- Tablets fall from a sample loader and have to land in a trough that isn't directly below. This part leads them there.
- Datum: centre of the upper flange's lower face. The flange is level, with a 36 mm hole.
- The outlet's centre lies 83 mm lower and 60 mm to one side. There it meets a level cover plate, 48 mm wide, whose opening is cut to suit.
- Seen from above, the line from datum to outlet is 20 degrees off the cover's long axis.
- A whole sample drops at once: about 60 g of tablets, each up to 25 mm across.
- It swings up with the machine's hood and must hold the cover plate.
- Dusty; cleaned from either end. Make 60 a year.

The two openings fix the direction: 83 mm down and 60 mm across is a slope of 54 degrees, steep enough for tablets to slide. A straight tube does it, with no bend where dust could collect.

I use 304 stainless tube, 40 mm outside with a 1.5 mm wall. The 37 mm bore is about one and a half times the largest tablet. Whether a full sample of those can still bridge is to be tested. A larger tube would soon outgrow the cover: cut level, this one already takes about 41 of its 48 mm.

Both ends are sawn at the same 36 degree mitre, which makes them level and parallel. The axis is 83 / sin 54° = 102.6 mm long. The flange's 36 mm hole is smaller than the bore, so no edge faces the falling tablets. Flange and cover are welded directly to the ends and the joints polished.

The model, in build123d:

```python
"""Drop tube. The origin is the brief's datum, but z runs down the tube's axis, so the ends that are level in the machine lie aslant here."""

import math
from build123d import *

HOOD_T = 5
HOOD_TOP = 492
HOOD_CEILING = HOOD_TOP - HOOD_T
DROP_SECTION = (40, 1.5)
DROP_SLOPE = 54
DROP_FLANGE_T = 2
LANDING_Z = 400
LANDING_T = 2
CAROUSEL = (-100, 128)
CUP_R = 98
DROP_ANGLE = 15


def sin(angle):
    return math.sin(math.radians(angle))


def cos(angle):
    return math.cos(math.radians(angle))


def polar(r, angle, about=(0, 0)):
    return about[0] + r * cos(angle), about[1] + r * sin(angle)


DROP = polar(CUP_R, DROP_ANGLE, CAROUSEL)
DROP_FLANGE_AT = Pos(*DROP, HOOD_CEILING - DROP_FLANGE_T)
DROP_TUBE = (*DROP_SECTION, (DROP_FLANGE_AT.position.Z - LANDING_Z - LANDING_T) / sin(DROP_SLOPE))


def tube(d, wall, length, start=0, end=0):
    """A length of tube along z, its ends mitred about y."""
    with BuildPart() as piece:
        with BuildSketch(Plane.XY.offset(-d)):
            Circle(d / 2)
            Circle(d / 2 - wall, mode=Mode.SUBTRACT)
        extrude(amount=length + 2 * d)
        split(bisect_by=Plane((0, 0, 0), z_dir=(-sin(start), 0, cos(start))), keep=Keep.TOP)
        split(bisect_by=Plane((0, 0, length), z_dir=(-sin(end), 0, cos(end))), keep=Keep.BOTTOM)
    return piece.part


result = tube(*DROP_TUBE, start=DROP_SLOPE - 90, end=DROP_SLOPE - 90)
```
